Background: the body of a robot's gripper. Two parallelogram fingers pivot on it, and a screw-driven crosshead inside works them. Forward sizes are from its rear face, side sizes from the middle.
- Finger pins, 5.97 mm: 17.5 mm forward and 48 to each side; 46 mm forward and 15 to each side. The links run 17.5 mm above and below the mid-plane.
- The crosshead, 75 × 26 mm and 13 mm long, moves between 6.8 and 39 mm forward. Beyond 12 mm to each side it is only 18 mm thick, so that it passes between the heads of the M4 screws that hold the part to the spindle. The part must stop it there when the fingers open.
- An M12 screw runs through the middle and ends in an 8 mm journal. Its 28 mm bearing lies flush in the spindle behind; the part must hold the outer ring (17.3 mm inside) against 1,860 N.
- The spindle has four M4 threads on 46 × 26 mm and two 5 mm dowels 56 mm apart.
- Each outer pin carries up to 1,620 N.
- Wet, dirty work. 40 a year.

All pins, the screw and the dowels must line up, so this is one block, milled, with its four pivots reamed in one set-up. It is 34 mm thick, just inside the links.

A window from 6 to 39 mm forward holds the crosshead, and its front wall is the stop. The 6 mm rear wall has a 19 mm hole: it clears the bearing's inner ring but covers the outer one, so the palm itself takes the screw's thrust. The front bar guides the journal in an 8.05 mm bore.

The M4 screws are laid in through the window. Holes in the front bar, in line with them, let the key through, so the gripper comes off from the front.

An outer pin presses with 1,620 / (6 × 34) = 8 MPa. 6061 would carry that, but the pins rock in bare bores among dirt, so I take the harder 7075 and anodise it. The front corners are cut back, as no pivot needs them.

CAD program (build123d, mm):

```python
"""Palm. x runs forward, with the rear face at x = 75; y runs to the side, and z = 0 is the mid-plane."""

from build123d import *

PALM_U, PALM_T, WINDOW_U, WINDOW_Y, PALM_SCREWS = (75, 129), 34, (81, 114), 39, (46, 26)
DOWEL_D = 5
DOWEL_PITCH = 56
OUTER_PIVOT = (92.5, 48)
INNER_PIVOT = (121, 15)
PIVOT_D = 6
CLEAR = {2.5: 2.9, 3: 3.4, 4: 4.5, 5: 5.5, 6: 6.6, 8: 9, 10: 11}
X = Vector(1, 0, 0)
LOW = (Align.CENTER, Align.CENTER, Align.MIN)
CUT = Mode.SUBTRACT


def grid(dx, dy=None, at=(0, 0)):
    return [(at[0] + i * dx / 2, at[1] + j * (dx if dy is None else dy) / 2) for i in (-1, 1) for j in (-1, 1)]


def level(points, z):
    return [(x, y, z) for x, y in points]


def outline(*corners):
    """A sketch through corners (x, y), or (x, y, radius) where one is rounded."""
    area = sum(a[0] * b[1] - b[0] * a[1] for a, b in zip(corners, corners[1:] + corners[:1]))
    with BuildSketch() as s:
        Polygon(*[c[:2] for c in corners[::1 if area > 0 else -1]], align=None)
        for c in corners:
            if len(c) == 3 and c[2]:
                fillet(s.vertices().sort_by_distance((*c[:2], 0))[0], c[2])
    return s.sketch


def both_sides(*corners, axis=0):
    """The corners, and their mirror images back to the start."""
    return outline(*corners, *[tuple(-v if k == axis else v for k, v in enumerate(c)) for c in corners[::-1]])


def rectangle(x0, x1, y0, y1, r=0):
    return outline((x0, y0, r), (x1, y0, r), (x1, y1, r), (x0, y1, r))


def prism(sketch, z0, z1, mode=Mode.ADD, on=Plane.XY):
    extrude(on.offset(z0) * sketch, amount=z1 - z0, dir=on.z_dir, mode=mode)


def block(x0, x1, y0, y1, z0, z1, r=0, mode=Mode.ADD):
    prism(rectangle(x0, x1, y0, y1, r), z0, z1, mode)


def boss(d, z0, z1, at=((0, 0),), mode=Mode.ADD):
    with Locations(*level(at, z0)):
        Cylinder(d / 2, z1 - z0, align=LOW, mode=mode)


def bore(d, z0, z1, at=((0, 0),)):
    boss(d, z0, z1, at, CUT)


def drill(d, at, along, depth, mode=CUT):
    with Locations(*[Plane(p, z_dir=along).location for p in at]):
        Cylinder(d / 2, depth, align=LOW, mode=mode)


def pair(pitch):
    return [(-pitch / 2, 0), (pitch / 2, 0)]


(u0, u1), t = PALM_U, PALM_T / 2
with BuildPart() as p:
    prism(both_sides((u0, -57, 2), (108, -57, 8), (122, -44, 8), (u1, -24, 8), axis=1), -t, t)
    block(*WINDOW_U, -WINDOW_Y - 2, WINDOW_Y + 2, -t, t, 4.2, CUT)
    bore(PIVOT_D + 0.05, -t, t, [(u, s * y) for u, y in (OUTER_PIVOT, INNER_PIVOT) for s in (-1, 1)])
    drill(19, [(u0, 0, 0)], X, WINDOW_U[0] - u0)
    drill(8.05, [(WINDOW_U[1], 0, 0)], X, u1 - WINDOW_U[1])
    drill(CLEAR[4], [(u0, y, v) for y, v in grid(*PALM_SCREWS)], X, u1 - u0)  # the key reaches the screws through the front bar
    drill(DOWEL_D + 0.02, [(u0, y, v) for y, v in pair(DOWEL_PITCH)], X, WINDOW_U[0] - u0)

result = p.part
```
